- The long wall of a hood over four servo motors at a robot's elbow.
- Datum: the largest motor's horizontal axis and its mounting face. "Out" is along that axis.
- This motor reaches 245 mm out, and its plug 117 mm below the axis.
- The three small motors lie across it. The highest, with its top 366 mm above the axis, reaches only 1 mm out. The other two have their tops up to 356 mm above the axis, and their plugs reach 163 mm out.
- The small motors are screwed to an upright cast plate inside the hood. Its top edge is 373 mm above the axis and runs to 140 mm out.
- A flat plate covers the motors from above as far as 94 mm out, its underside 380 mm above the axis.
- Flat end plates, 220 mm apart, will be welded to the wall's two edges. They carry the hood.
- The cables enter from the side of the mounting face.
- Aluminium splashes, spray, knocks.
- The hood comes off outwards, in one piece.
- 1,000 a year.

The wall has to wrap the motors from above, outside and below, and leave the cable side open so that the hood pulls straight off. I make it one strip, 220 mm wide, with four bends.

Its outer leg stands with its inside 251 mm out, 6 mm clear of the large motor. The top leg starts 88 mm out, so that the plate above overlaps it by 6 mm. Its outer face is 378 mm up, which leaves 2 mm under that plate; its inside is 3 mm over the cast plate and 20 mm over the small motor beneath it. The bottom leg's inside is 151 mm below the axis, 34 mm clear of the plug. Sloping legs join them where no motor fills the corner.

DC01 of 2 mm stands splashes that would burn plastic, and the welded end plates stiffen it. The strip has no holes, as the end plates carry the hood. Laser and brake suit 1,000 a year; a press tool this long would not pay.

CAD program (build123d, mm):

```python
"""Hood wall. Y is the largest motor's axis, with its mounting face at y = -20; out is -Y, and Z is up."""

import math
from typing import NamedTuple
from build123d import *

WAYS = {"+X": (1, 0, 0), "-X": (-1, 0, 0), "+Y": (0, 1, 0), "-Y": (0, -1, 0), "+Z": (0, 0, 1), "-Z": (0, 0, -1)}


def on(way, x=0, y=0, z=0):
    """The plane through a point that looks the given way."""
    return Plane((x, y, z), x_dir=(0, 1, 0) if way[1] == "X" else (1, 0, 0), z_dir=WAYS[way])


def oblong(x0, x1, y0, y1, r=0):
    return [(x0, y0, r), (x1, y0, r), (x1, y1, r), (x0, y1, r)]


def rounded_corners(points, closed=True):
    """For each corner (x, y) or (x, y, radius): where its arc starts, its middle, its end, and its radius (negative if it turns right)."""
    out = []
    for k, (x, y, *r) in enumerate(points):
        p = Vector(x, y)
        if not any(r) or not closed and k in (0, len(points) - 1):
            out.append((p, p, p, 0))
            continue
        a, b = ((Vector(*q[:2]) - p).normalized() for q in (points[k - 1], points[(k + 1) % len(points)]))
        half = math.acos(a.dot(b)) / 2
        leg = r[0] / math.tan(half)
        out.append((p + a * leg, p + (a + b).normalized() * (r[0] / math.sin(half) - r[0]), p + b * leg, math.copysign(r[0], b.cross(a).Z)))
    return out


def outline(points):
    """The face inside a polygon with rounded corners."""
    if sum(a[0] * b[1] - a[1] * b[0] for a, b in zip(points, points[1:] + points[:1])) < 0:
        points = points[::-1]
    corners, lines = rounded_corners(points), []
    for (start, middle, end, r), following in zip(corners, corners[1:] + corners[:1]):
        if r:
            lines.append(Edge.make_three_point_arc(start, middle, end))
        if (following[0] - end).length > 1e-6:
            lines.append(Edge.make_line(end, following[0]))
    return Face(Wire(lines))


def disc(d, z0, z1, at=Plane.XY, mode=Mode.ADD):
    add(Solid.make_cylinder(d / 2, z1 - z0, at.offset(z0)), mode=mode)


def prism(points, z0, z1, at=Plane.XY, mode=Mode.ADD):
    extrude(at.offset(z0) * outline(points), z1 - z0, dir=at.z_dir, mode=mode)


class Strip(NamedTuple):
    """A bent strip: path is the middle of its section in the plane, and it stands width high on it.
    Holes, taps and windows are listed by leg, as (leg, along from the leg's first corner, height, ...)."""
    at: Plane
    path: list
    width: float
    t: float
    holes: tuple = ()
    taps: tuple = ()
    windows: tuple = ()  # leg, from, to, lower, upper
    cutouts: tuple = ()  # leg, outline

    def openings(self):
        return [*((leg, oblong(*box)) for leg, *box in self.windows), *self.cutouts]


def bend_radius(t):
    return t if t < 6 else 1.5 * t


def leg_plane(strip, leg):
    """The middle plane of a leg: x along it from its first corner, y along the bends."""
    a, b = (Vector(*p) for p in strip.path[leg:leg + 2])
    way = (b - a).normalized()
    return Plane(strip.at.location * Plane(a, x_dir=way, z_dir=(way.Y, -way.X, 0)).location)


COVER_T = 2
DECK_Z = 380
HOOD_X, HOOD_Y = (-94, 126), -272
HOOD_TOP = DECK_Z - 3
HOOD_PATH = [(-108, HOOD_TOP), (-196, HOOD_TOP), (HOOD_Y, 326), (HOOD_Y, -105), (-228, -152), (-70, -152)]
HOOD_WALL = Strip(on("+X", HOOD_X[0]), HOOD_PATH, HOOD_X[1] - HOOD_X[0], COVER_T)
strip = HOOD_WALL

path, sides = [Vector(*p) for p in strip.path], []
ways = [(b - a).normalized() for a, b in zip(path, path[1:])]
for side in (1, -1):
    points = []
    for p, a, b in zip(path, ways[:1] + ways, ways + ways[-1:]):
        corner = p + Vector(-(a + b).Y, (a + b).X) * (side * strip.t / 2 / (1 + a.dot(b)))
        turn = a.cross(b).Z * side
        points.append((corner.X, corner.Y, bend_radius(strip.t) + strip.t * (turn < 0) if abs(turn) > 1e-6 else 0))
    sides += points[::side]
with BuildPart() as piece:
    prism(sides, 0, strip.width, strip.at)
    for leg, along, height, d in (*strip.holes, *strip.taps):
        disc(d, -strip.t, strip.t, Plane(leg_plane(strip, leg).location * Pos(along, height)), Mode.SUBTRACT)
    for leg, points in strip.openings():
        prism(points, -strip.t, strip.t, leg_plane(strip, leg), Mode.SUBTRACT)

result = piece.part
```
